Design the strip that clamps a rubber lip to the suction bar of a floor sweeper. One goes on the front of the bar and one on the back.

- Bar: 800 mm long, with side faces 25 mm high, from 35 to 60 mm above the floor.
- Lip: 3 mm rubber, 800 mm long, reaching down to 1 mm above the floor. It must be free to bend below the bar.
- M4 bolts pass through both strips, both lips and the bar, 47.5 mm above the floor, at 70, 205 and 355 mm to each side of the middle.
- At the back, brackets stand 6 mm behind the lip, 290 mm to each side.
- Grit scrapes along it, and hands touch it when lips are changed.
- 400 a year.

Between bolts up to 150 mm apart the strip has to keep the rubber flat. At 2 mm thick and 16 mm wide it bows only about 0.12 mm for each 0.1 N/mm with which the rubber pushes back. It also passes the rear brackets with 4 mm to spare.

The width is centred on the bolts, so the strip ends 39.5 mm above the floor. That is above the bar's lower edge, and the lip below stays free.

I choose 304 stainless because grit scours the strip and it is taken off again and again, which would soon wear through a coating. It is laser-cut flat, with 4.5 mm holes and 2 mm corner radii. Its long edges are deburred on both faces for the hands that change the lip. The holes are symmetrical, so one strip fits front and back.

CAD program (CadQuery, mm):

```python
"""Lip strip."""

import cadquery as cq

SUCTION_WIDTH = 800
THIN = 2
SKIRT_SCREW_Z = 49
SKIRT_TOP = 57
BAR_SCREW_X = (-355, -205, -70, 70, 205, 355)
CLEAR = {3: 3.4, 4: 4.5, 5: 5.5, 6: 6.6, 8: 9, 10: 11}  # clearance holes, ISO 273


def make_strip(length, holes, width=16, t=THIN):
    """A flat clamp strip, with its line of screws along x and its top edge 8 above them."""
    return (
        cq.Workplane("XY")
        .center(0, SKIRT_TOP - SKIRT_SCREW_Z - width / 2)
        .rect(length, width)
        .extrude(t)
        .edges("|Z")
        .fillet(2)
        .cut(
            cq.Workplane("XY")
            .pushPoints([(x, 0) for x in holes])
            .circle(CLEAR[4] / 2)
            .extrude(t)
        )
    )


LIP = (SUCTION_WIDTH, BAR_SCREW_X)

result = make_strip(*LIP)
```
